At each end of a lifting robot's welded chassis, a web on the centre line must tie the floor plate to the end strip of the bed plate, 120 mm above it. Measured outwards from the face of a cross bulkhead, the floor runs past 276 mm, but the bed covers only 233 to 276 mm; in between, a 20 mm thick rocker lies with its underside level with the bed's and reaches 226 mm. It swings 1.5 degrees each way about an axis 21 mm out and 160 mm above the floor. Castors on both sides need a clear radius of 114 mm, centred 250 mm from the web and 171 mm out. The web carries no payload, only the end of the frame for covers and scanners. Indoor use; 240 a year.

The web has to reach the bed at its outer end and stay clear of the rocker everywhere else. The rocker's tail is 226 - 21 = 205 mm from its axis, so it drops 205 x sin 1.5° = 5.4 mm. I cut the top edge down by 7 mm over the first 233 mm, which leaves 1.6 mm, and keep the full 120 mm height for the last 43 mm, where the bed strip is welded on.

An 8 mm S355 plate, 276 mm long, stands well clear of the castors, whose room begins 136 mm to each side. It is laser-cut, so notch and outline come in one pass and the flat part needs no machining before it is welded to floor, bulkhead and bed. A 170 x 50 mm window with 20 mm corners takes out about 0.5 kg of the 2 kg plate.

The model, in build123d:

```python
"""Spine. It lies flat, with the origin in the middle of its 276 x 120 outline: the bulkhead is at the +X end, the bed along the +Y edge.
BULKHEAD_YS, BED_END and CASTOR_AT are measured from the middle of the robot."""

from functools import cache
from build123d import *

BEAM = (60, 120, 4, 1360)
BULKHEAD_T, BULKHEAD_YS = 8, (105, 640)
BED_END = 920
ROCKER_GAP = 7
CASTOR_AT = (250, 815)
CASTOR_PLATE = (110, 110, 8)
UP = (Align.CENTER, Align.CENTER, Align.MIN)
CUT = Mode.SUBTRACT
CENTRE = [(0, 0)]


def block(w, l, z0, z1, at=CENTRE, mode=Mode.ADD):
    with Locations(*[(x, y, min(z0, z1)) for x, y in at]):
        Box(w, l, abs(z1 - z0), align=UP, mode=mode)


def slab(w, l, r, z0, z1, at=CENTRE, plane=Plane.XY, mode=Mode.ADD):
    with BuildSketch(plane.offset(min(z0, z1))) as outline:
        with Locations(*at):
            RectangleRounded(w, l, r)
    extrude(outline.sketch, abs(z1 - z0), dir=plane.z_dir, mode=mode)


SPINE_START = BULKHEAD_YS[1] + BULKHEAD_T / 2
SPINE_L = BED_END - SPINE_START
ROCKER_TAIL = CASTOR_AT[1] + CASTOR_PLATE[1] / 2


@cache
def make_spine():
    with BuildPart() as plate:
        block(SPINE_L, BEAM[1], 0, BULKHEAD_T)
        slab(170, 50, 20, 0, BULKHEAD_T, mode=CUT)
        slab(2 * (ROCKER_TAIL + ROCKER_GAP - SPINE_START), 2 * ROCKER_GAP, 3, 0, BULKHEAD_T, [(SPINE_L / 2, BEAM[1] / 2)], mode=CUT)  # room for the rocker
    return plate.part


result = make_spine()
```
